Two of these braces hold each ear of a small robot upright on its lid. The ear is a plate 2.5 mm thick that leans back 28° from the vertical. The datum is the line where its rear face meets the lid's top.

In the ear's side edges are notches 9.96 mm long and 2.5 mm deep, centred 9.5 mm up the slope. The lid, also 2.5 mm thick, has slots of 7.96 x 2.7 mm running fore and aft, centred 7 mm behind the datum. Nothing may stick out below the lid or in front of the ear.

Pupils lift the lid by the ears: count on 5 N, square to the ear, 38 mm up its slope, shared by the pair. The joints are made once and never opened. The robots are used indoors, and 2,400 braces are needed a year.

A triangle sets the lean by its own shape, so pupils need no jig to glue the ear at 28°. I cut it by laser from 2.5 mm MDF. Its foot is 14 mm long, its sloping edge 17 mm, and the angle between them is 62°.

Each of these two edges carries a tab that reaches 2.5 mm, through its neighbour and flush with the far side. The upper one is 10 mm long and the foot's is 8 mm, both 0.04 mm over their openings, so the parts stay put while the glue sets. Corners chamfered by 0.4 mm start them easily.

The foot tab is the narrowest section in the load's way. The pull gives 5 × 38 = 190 N mm. Two tabs, each 2.5 mm thick and 8 mm long, offer 2 × 2.5 × 8² / 6 = 53 mm³, so the wood sees 3.6 MPa. That is modest for MDF, and the glued edges beside the tabs help.

CAD program (build123d, mm):

```python
"""Ear gusset."""

from build123d import *

T = 2.5  # MDF sheet
LEAD_IN = 0.4  # chamfer on a tab's corners
EAR_TILT = 28
GUSSET_H, GUSSET_L, GUSSET_TAB, GUSSET_TAB_H = 17, 14, 10, 9.5
GUSSET_FOOT, GUSSET_FOOT_Y = 8, 7


def tab(length, turn, reach=T):
    """A tab with lead-in corners, standing on the current place; turn 0 points it toward +y."""
    half = length / 2
    Polygon((-half, 0), (half, 0), (half, reach - LEAD_IN), (half - LEAD_IN, reach), (LEAD_IN - half, reach), (-half, reach - LEAD_IN), align=None,
            rotation=turn)


slope = Vector(0, 1).rotate(Axis.Z, -EAR_TILT)
with BuildPart() as gusset:
    with BuildSketch():
        Polygon((0, 0), (GUSSET_L, 0), slope * GUSSET_H, align=None)
        with Locations(slope * GUSSET_TAB_H):
            tab(GUSSET_TAB, 90 - EAR_TILT)
        with Locations((GUSSET_FOOT_Y, 0)):
            tab(GUSSET_FOOT, 180)
    extrude(amount=T)

result = gusset.part
```
